A robot's waist must turn slightly more than half a turn either way before it is stopped, so its end stop has to swing aside. Design the swinging piece, 400 a year. It hangs by its weight on a fixed pin of 39.96 mm, in a gap 39.5 mm wide. After 50° of swing either way, a flat ear supports it 30 mm from the pin's centre line, over the stretch from 34 to 80 mm along the piece. A rubber-faced pad with an upright face, 84 to 132 mm below the pin, then pushes it squarely toward that ear with 25 kN. At that moment the pad's face lies 48 mm past the pin, on the ear's side. The base passes 136 mm below the pin. The hall is dusty.

The piece must hang freely, lie flat on an ear and offer an upright face to the pad, in both directions. That gives a symmetrical anchor shape.

- **Neck:** 60 mm wide with parallel sides, so each side lies flat on its ear 30 mm from the centre.
- **Foot:** each flank slopes 40° below level while the pawl hangs. After 50° of swing it stands upright, so the pad's push has no upward part that could lift the pawl.
- **Underside:** rounded, and every point of the foot stays within 133 mm of the pin, clear of the base.
- **Bore:** 40.3 mm, which leaves 0.34 mm on the pin so that dust doesn't jam it.
- **Thickness:** 38.1 mm plate leaves 1.4 mm of side play in the gap.

S355 plate is flame-cut to the outline, and only the bore is machined. Tumbling breaks the edges before painting.

The model, in FreeCAD:

```python
"""Stop pawl."""

import math
import FreeCAD as App
import Part
from FreeCAD import Vector


def polar(r, angle, origin=(0, 0)):
    return origin[0] + r * math.cos(math.radians(angle)), origin[1] + r * math.sin(math.radians(angle))


def rounded(before, corner, after, r):
    """The start, middle and end of the arc that rounds a corner between its neighbours."""
    u = (before - corner).normalize()
    v = (after - corner).normalize()
    half = u.getAngle(v) / 2
    inward = (u + v).normalize()
    reach = r / math.tan(half)
    return corner + u * reach, corner + inward * (r / math.sin(half) - r), corner + v * reach


def outline(arcs):
    """A face bounded by lines and tangent arcs, anticlockwise."""
    edges = []
    for arc, following in zip(arcs, arcs[1:] + arcs[:1]):
        edges.append(Part.Arc(*arc).toShape())
        edges.append(Part.LineSegment(arc[2], following[0]).toShape())
    return Part.Face(Part.Wire(edges))


PAWL_HALF = 30
PAWL_SWING = 50
PAWL_BUSH_D = 40
STOP_PLATE, PAWL_NECK, PAWL_FLANK = 38.1, 88, 44


def stop_pawl_blank():
    x, y = polar(PAWL_FLANK, PAWL_SWING - 90, (PAWL_HALF, -PAWL_NECK))
    toe = Vector(0, -134, 0)
    right, left = Vector(x, y, 0), Vector(-x, y, 0)
    neck_right, neck_left = Vector(PAWL_HALF, -PAWL_NECK, 0), Vector(-PAWL_HALF, -PAWL_NECK, 0)
    hub = (Vector(PAWL_HALF, 0, 0), Vector(0, PAWL_HALF, 0), Vector(-PAWL_HALF, 0, 0))
    face = outline([
        rounded(left, toe, right, 150),
        rounded(toe, right, neck_right, 5),
        rounded(right, neck_right, hub[0], 10),
        hub,
        rounded(hub[2], neck_left, left, 10),
        rounded(neck_left, left, toe, 5),
    ])
    return face.extrude(Vector(0, 0, STOP_PLATE))


def bored(blank, d, top, lead=1.0):
    """The blank with a through bore about z, chamfered by the lead at its top face."""
    r = d / 2
    bore = Part.makeCylinder(r, top + 2, Vector(0, 0, -1))
    chamfer = Part.makeCone(r, r + lead + 0.5, lead + 0.5, Vector(0, 0, top - lead))
    return blank.cut(bore).cut(chamfer)


result = bored(stop_pawl_blank(), PAWL_BUSH_D + 0.3, STOP_PLATE)
Part.show(result)
```
